- Handle and housing of a demonstration prosthetic hand. Lengths run from the wrist end, angles from the charging port.
- Wrist end: a 57 mm flanged ring enters with a 53.5 mm plug, 12.5 mm long. Four M3 countersunk screws pass through at 7.5 mm, at 0, 90, 180 and 270°.
- Port, at 137.5 mm and 0°: a 15 mm round bezel, with an M2 countersunk screw 12 mm to each side along the tube.
- Switch panel, at 180°: 83 × 28 mm, centred at 59.5 mm, its flat back 24 mm from the axis. Nuts behind it need 22 mm of width.
- Far end, at 167.5 mm: a 57 mm cap with a 53.4 mm plug, 6 mm deep. Its two snap beads measure 54.4 mm across, 3.7 mm from the end.
- A battery sled of 25.9 mm radius slides in from there.
- Load: 294 N along the axis, through the four screws.
- 1,000 a year, indoors.

The flange and cap set the outside at 57 mm, and an extruded PVC tube with a 2 mm wall gives the sled its room. At 1,000 a year, sawing tube avoids a mould with a long core.

An extruded bore isn't true enough for plugs with 0.1 to 0.2 mm of play, so both ends are bored to 53.6 mm for 13 mm. That leaves 1.7 mm of wall, enough for the M3 countersinks. The countersinks take 1.35 mm of it, so each screw bears with its head's cone, on a mean width of 4.35 mm and a depth of 1.15 mm. It passes 74 N, or 74 / (4.35 × 1.15) = 15 N/mm² on the countersink.

A 54.5 mm groove, 3.2 to 5.4 mm from the far end, takes the cap's beads.

For the panel, a rebate is milled flat at 24 mm from the axis. A 24 mm wide window goes right through it and clears the nuts; the ledges left along both sides carry the panel. The port's hole is 15.2 mm, which gives the bezel 0.1 mm all round.

The part in build123d (millimetres):

```python
"""Forearm tube.

Its axis is X: the wrist end lies at x = -15.5 and the far end at x = -183. The port lies 18 degrees from +Z toward +Y.
"""

import math
from build123d import *

TUBE_D, TUBE_WALL, TUBE_FRONT, TUBE_REAR = 57, 2, -15.5, -183
TUBE_CLOCK = 18  # port and first screw, in degrees from +Z toward +Y
TUBE_SCREW_X = -23
TUBE_SEAT, TUBE_SEAT_L = 53.6, 13  # both ends of the extruded tube are bored true
PANEL_X = (-115, -35)
PANEL_W = 28
PANEL_FACE = 26
PANEL_T = 2
PANEL_RIM = 1.5
PANEL_LAND = 2
PORT_X = -153
PORT_D = 15
PORT_SCREWS = 24
CAP_BEAD = 0.45
CAP_GROOVE = (3.2, 5.4)


def outline(corners):
    """A flat face through corners (u, v) or (u, v, radius)."""
    edges, ends = [], []
    for before, here, after in zip(corners[-1:] + corners[:-1], corners, corners[1:] + corners[:1]):
        p, r = Vector(*here[:2]), here[2] if len(here) > 2 else 0
        a, b = (Vector(*before[:2]) - p).normalized(), (Vector(*after[:2]) - p).normalized()
        half = math.radians(a.get_angle(b)) / 2
        ends.append((p + a * (r / math.tan(half)), p + (a + b).normalized() * (r / math.sin(half) - r), p + b * (r / math.tan(half))) if r else (p, None, p))
    for (start, middle, end), following in zip(ends, ends[1:] + ends[:1]):
        if middle is not None:
            edges.append(Edge.make_three_point_arc(start, middle, end))
        if (following[0] - end).length > 1e-6:
            edges.append(Edge.make_line(end, following[0]))
    face = Face(Wire(edges))
    return face if face.normal_at().Z > 0 else -face


def upright(face, z0, z1):
    """A plan (x, y), drawn from z0 to z1."""
    return Solid.extrude(Pos(0, 0, z0) * face, (0, 0, z1 - z0))


def rod(d, start, way, length):
    return Solid.make_cylinder(d / 2, length, Plane(origin=start, z_dir=way))


def taper(d0, d1, start, way, length):
    return Solid.make_cone(d0 / 2, d1 / 2, length, Plane(origin=start, z_dir=way))


def spun(profile, axis=Axis.Z):
    """A turned body from its half section (radius, place along the axis)."""
    return Solid.revolve(Plane.XZ * outline(profile), 360, Axis.Z) if axis == Axis.Z else Solid.revolve(outline([(p[1], p[0], *p[2:]) for p in profile]), 360, Axis.X)


def drilled(d, start, way, depth, sink=0):
    """A blind hole with the drill's point, and a 90 degree countersink."""
    mouth = [(sink / 2, -3), (sink / 2, 0), (d / 2, (sink - d) / 2)] if sink else [(d / 2, -0.01)]
    return Plane(origin=start, z_dir=way) * spun([(0, mouth[0][1]), *mouth, (d / 2, depth), (0, depth + 0.3 * d)])


def oblong(u0, u1, v0, v1, r):
    return outline([(u0, v0, r), (u1, v0, r), (u1, v1, r), (u0, v1, r)])


def clocked(x, radius, angle):
    """A place on the forearm, its z pointing outward; the angle runs from +Z toward +Y."""
    return Rot(-angle, 0, 0) * Pos(x, 0, radius)


def radial(d, x, angle, depth, sink=0):
    return clocked(x, TUBE_D / 2, angle) * drilled(d, (0, 0, 0), (0, 0, -1), depth, sink)


TUBE_SCREW_ANGLES = [TUBE_CLOCK + 90 * k for k in range(4)]
TUBE_BORE = TUBE_D - 2 * TUBE_WALL
CSK = {2: (3.8, 0.9), 3: (5.5, 1.25)}  # ISO 7046 heads: across, cone's height
CSK_SUNK = 0.2


def panel_plan(grow=0.0):
    return oblong(PANEL_X[0] - PANEL_RIM - grow, PANEL_X[1] + PANEL_RIM + grow, -PANEL_W / 2 - grow, PANEL_W / 2 + grow, 2.1 + grow)


PANEL_BACK, PANEL_PLAY = PANEL_FACE - PANEL_T, 0.1
PANEL_OPENING = PANEL_X[0] - PANEL_RIM - PANEL_PLAY, PANEL_X[1] + PANEL_RIM + PANEL_PLAY, PANEL_LAND - PANEL_W / 2, PANEL_W / 2 - PANEL_LAND

panel = clocked(0, 0, TUBE_CLOCK + 180)
with BuildPart() as tube:
    with BuildSketch(Plane.YZ.offset(TUBE_REAR)):
        Circle(TUBE_D / 2)
        Circle(TUBE_BORE / 2, mode=Mode.SUBTRACT)
    extrude(amount=TUBE_FRONT - TUBE_REAR)
    for x, way in ((TUBE_REAR, 1), (TUBE_FRONT, -1)):
        add([rod(TUBE_SEAT, (x, 0, 0), (way, 0, 0), TUBE_SEAT_L), taper(TUBE_SEAT + 0.8, TUBE_SEAT, (x, 0, 0), (way, 0, 0), 0.4)], mode=Mode.SUBTRACT)
    add(rod(TUBE_SEAT + 2 * CAP_BEAD, (TUBE_REAR + CAP_GROOVE[0], 0, 0), (1, 0, 0), CAP_GROOVE[1] - CAP_GROOVE[0]), mode=Mode.SUBTRACT)
    add([radial(3.2, TUBE_SCREW_X, a, 4, CSK[3][0] + 2 * CSK_SUNK) for a in TUBE_SCREW_ANGLES], mode=Mode.SUBTRACT)
    add([radial(2.2, PORT_X + side * PORT_SCREWS / 2, TUBE_CLOCK, 4, CSK[2][0] + 2 * CSK_SUNK) for side in (-1, 1)], mode=Mode.SUBTRACT)
    add(radial(PORT_D + 0.2, PORT_X, TUBE_CLOCK, 6), mode=Mode.SUBTRACT)
    add([panel * upright(panel_plan(PANEL_PLAY), PANEL_BACK, TUBE_D), panel * upright(oblong(*PANEL_OPENING, 2.1), PANEL_BACK - 3, TUBE_D)], mode=Mode.SUBTRACT)

result = tube.part
```
